A robot's cast base has a cable opening, 176 × 164 mm with R16 corners, that a flat steel plate closes; this part keeps metal dust and splashes out of the joint. Measured from the opening's centre, the casting has a recess of 188 × 178 mm with R23.5 corners, 1.4 mm deep, and the plate is pulled flat onto the casting round it by four M6 screws on 186 × 176 mm. The joint stands upright, is opened now and then for service and holds no pressure. 300 are needed a year.

The plate bears metal to metal, so the recess alone sets the squeeze. Closed-cell foam 2 mm thick is pressed to 1.4, which is 30%: enough to follow a milled face without bowing the plate, and the closed cells don't soak up water.

The frame is 187 × 177 mm outside, 0.5 smaller than the recess on each side, and follows the opening inside. That leaves strips 5.5 mm wide at the sides and 6.5 at top and bottom. The outer corners have R23, so the frame passes inside the four screws; a square corner would lie across them.

The recess has no wall toward the opening, so nothing would hold a loose frame until the plate is on, and its top strip could sag into the opening. The foam is therefore self-adhesive on one side, and is stuck to the recess's floor, wiped free of grease. There it also stays when the plate comes off for service.

It is laser cut in one piece. There is no glued corner to leak, and 300 a year don't have to pay for a cutting die. The foam is EPDM and its adhesive acrylic, with no neoprene or PVC in either: under the laser those give off hydrogen chloride, which harms lungs and machine.

CAD program (OpenSCAD, mm):

```openscad
// Panel gasket, drawn unsqueezed.
//
// The opening's centre lies at y = 0, z = 107. The plate bears on the casting at x = -148, and the recess goes in from there toward +X.

$fn = 96;

PANEL_SEAT = -148;
PANEL_MIDDLE = 107;
PANEL_WINDOW = [176, 164];
GASKET_SIZE = [187, 177, 2];
WINDOW_RADIUS = 16;
GASKET_RADIUS = 23;
eps = 0.01;

// A centred rectangle with rounded corners.
module oblong(size, radius) {
    offset(r = radius)
        square([size[0] - 2 * radius, size[1] - 2 * radius], center = true);
}

module panel_window() {
    oblong(PANEL_WINDOW, WINDOW_RADIUS);
}

module gasket_outline() {
    oblong([GASKET_SIZE[0], GASKET_SIZE[1]], GASKET_RADIUS);
}

// Closed-cell EPDM foam, squeezed 30% in its recess. Its +X side has an acrylic adhesive; neither holds neoprene or PVC.
module panel_gasket() {
    translate([PANEL_SEAT, 0, PANEL_MIDDLE])
        rotate([90, 0, 90])
            difference() {
                linear_extrude(GASKET_SIZE[2])
                    gasket_outline();
                translate([0, 0, -eps])
                    linear_extrude(GASKET_SIZE[2] + 2 * eps)
                        panel_window();
            }
}

panel_gasket();
```
